A snap cam in a transfer switch charges two springs through this slider, then is thrown on by them. Distances count forward from the cam's axis.
- Carry a roller 6 × 9.4 on a 2 × 16 axle, at 8.5 at rest and 13 at the cam's peak.
- Seat two springs of 10.2 diameter, 12.3 either side of the middle. They are 16.2 long at rest, against a frame wall at 24.2, and press with 22 to 36 N each.
- Slide on the frame's two cheeks: 16.4 apart, 1.5 thick, 35.2 wide.
- The cam is 9 wide. Its tip, at radius 10, swings from 61° on one side to 39° on the other. It pushes up to 37° off the line of travel, so the side thrust is at most 72 × tan 37° = 54 N.
- Cranks of 6.4 radius turn beside the cam.
- A cover leaves 20 either side and 26 in front.
- 6,000 cycles without regreasing; 40,000 a year.

One moulding in glass-filled polyamide combines the beam, spring cups, axle seats and guides, which suits 40,000 a year.

The springs press 12.3 either side of the roller and bend the beam with 36 × 12.3 = 440 N mm. Its floor is only 2.5 thick, but two side ribs 3 high keep the stress near 17 MPa.

Shoes at both ends run on the edges of the cheeks with 0.15 of play. They reach from 6.5 to 20.4, so the 54 N side thrust at the axle falls within their length and doesn't tip the slider.

The axle is pushed from behind into two slots 1.96 wide. The cam then presses it deeper into its seats, so it needs no other fixing. The seats end at 7.2, clear of the cranks by 0.8.

The cups sink the springs to 8, which makes room for their length. Their inner edges are cut back by 1.6, since the cam's tip would otherwise hit one with the switch closed.

The model, in build123d:

```python
"""Cam follower."""

import math
from build123d import *

DRAFT = 0.5
BLEND = 0.8
SHEET = 1.5  # steel of the snap mechanisms
TIGHT = 0.04
MAIN_SPRING = (10.2, 1.1, 6.5, 23.4, 16.2)  # 22 to 36 N; greased, they give 1.3 times the torque that the contacts ask at first touch
DEAD_CENTRE = 61
CAM_PEAK_R = 10
CAM_TIP_R = 1
CAM_FLANKS = [(6.3, -21), (20, 52)]  # radius of the flank toward off and toward on, and the angle at which it leaves the tip
CAM_ROLLER_D = 6
CAM_ROLLER_L = 9.4
AXLE_D = 2
AXLE_SEAT_GAP, AXLE_SEAT_W, AXLE_SEAT_FOOT = CAM_ROLLER_L + 0.4, 5.6, 7.2
MAIN_SPRING_Y, MAIN_SPRING_Z, FOLLOWER_BEAM_Z = 12.3, 8, 12
FOLLOWER_BEAM_T, FOLLOWER_RIB_TOP, SHOE_T, SHOE_TOP, SPRING_CUP, CUP_RELIEF = 2.5, 17.5, 1.8, 20.4, MAIN_SPRING[0] + 3, 1.6
FRAME_INSIDE = 16.4
FRAME_H = 35.2


def polar(radius, angle):
    return radius * math.cos(math.radians(angle)), radius * math.sin(math.radians(angle))


def cam_lift(centre, radius):
    """From the snap shaft forward to the roller's axle, while the roller lies on this flank."""
    return math.sqrt((radius + CAM_ROLLER_D / 2) ** 2 - centre.Y**2) - centre.X


CAM_TIP = Vector(polar(CAM_PEAK_R - CAM_TIP_R, 180 + DEAD_CENTRE))
CAM_ARCS = [(CAM_TIP + polar(radius - CAM_TIP_R, DEAD_CENTRE + angle), radius) for radius, angle in CAM_FLANKS]
AXLE_Z = cam_lift(*CAM_ARCS[0])
CUT = Mode.SUBTRACT
SIDES = (-1, 1)
MIDDLE = [(0, 0)]


def stand(outline, places, start, end, mode, draft, edge=0, blend=0, root=0):
    """An outline of the XY plane, extruded at each place from start to end, forward or backward.

    Edge rounds its far edges, blend its sides' edges with them, and root flares its foot.
    """
    with BuildPart(mode=Mode.PRIVATE) as feature:
        extrude(outline, amount=abs(end - start), taper=draft)
        if edge:
            fillet(feature.edges().group_by(Axis.Z)[-1], edge)
        if blend:
            fillet(feature.edges() - feature.edges().group_by(Axis.Z)[0], blend)
        if root:
            size = outline.bounding_box().size
            Box(size.X + 4 * root, size.Y + 4 * root, root, align=(Align.CENTER, Align.CENTER, Align.MAX))
            fillet(feature.faces().filter_by(Plane.XY).sort_by(Axis.Z)[1].inner_wires().edges(), root)
            split(bisect_by=Plane.XY)
    add([Location((x, y, start), (0 if end > start else 180, 0, 0)) * feature.part for x, y in places], mode=mode)


def pad(places, width, height, start, end, mode=Mode.ADD, draft=DRAFT, corner=0, **radii):
    """A rectangle at each place, extruded along Z."""
    with BuildSketch() as outline:
        if corner:
            RectangleRounded(width, height, corner)
        else:
            Rectangle(width, height)
    stand(outline.sketch, places, start, end, mode, draft, **radii)


def pocket(places, width, height, start, end, radius=BLEND, draft=DRAFT):
    """A moulded hollow, with round corners."""
    pad(places, width, height, start, end, CUT, draft, blend=radius)


def boss(places, diameter, start, end, mode=Mode.ADD, draft=DRAFT, **radii):
    """A circle at each place, extruded along Z."""
    with BuildSketch() as outline:
        Circle(diameter / 2)
    stand(outline.sketch, places, start, end, mode, draft, **radii)


def rib_x(points, xs, width, mode=Mode.ADD):
    """An outline of (y, z) points, extruded along X and centred on each x."""
    with BuildSketch(*[Plane.YZ.offset(x - width / 2) for x in xs]) as outline:
        Polygon(*points, align=None)
    extrude(outline.sketch, amount=width, dir=(1, 0, 0), mode=mode)


def opposite(x, y):
    return [(x, y), (-x, -y)]


beam, face, back = FOLLOWER_BEAM_Z, FOLLOWER_BEAM_Z + FOLLOWER_BEAM_T, MAIN_SPRING_Z - SHEET
width, length, cup = FRAME_INSIDE - 0.3, FRAME_H + 0.3, MAIN_SPRING_Y - SPRING_CUP / 2
relief = [(cup, back), (cup + CUP_RELIEF, back), (cup, back + CUP_RELIEF)]
with BuildPart() as follower:
    pad(MIDDLE, width, length + 1, beam, FOLLOWER_RIB_TOP)
    pocket(MIDDLE, width - 2 * SHOE_T, length + 4 * SHOE_T, FOLLOWER_RIB_TOP, face)
    for end in (back, SHOE_TOP):  # shoes on the edges of the cheeks
        pad(opposite(0, (length + SHOE_T) / 2), FRAME_INSIDE + 2 * SHEET, SHOE_T, beam, end)
    pad(opposite(0, MAIN_SPRING_Y), SPRING_CUP, SPRING_CUP, beam, back, corner=BLEND)
    for up in SIDES:  # the cups clear the cam's tip
        rib_x([(up * y, z) for y, z in relief[::up]], [0], SPRING_CUP, CUT)
    pad(opposite((width + AXLE_SEAT_GAP) / 4, 0), (width - AXLE_SEAT_GAP) / 2, AXLE_SEAT_W, beam, AXLE_SEAT_FOOT)
    with BuildSketch(Plane.YZ):  # the cam presses the axle into its seats
        with Locations((0, (AXLE_Z + back) / 2)):
            SlotCenterToCenter(AXLE_Z - back, AXLE_D - TIGHT, rotation=90)
    extrude(amount=width / 2, both=True, mode=CUT)
    boss(opposite(0, MAIN_SPRING_Y), MAIN_SPRING[0] + 0.5, face, MAIN_SPRING_Z, CUT)

result = follower.part
```
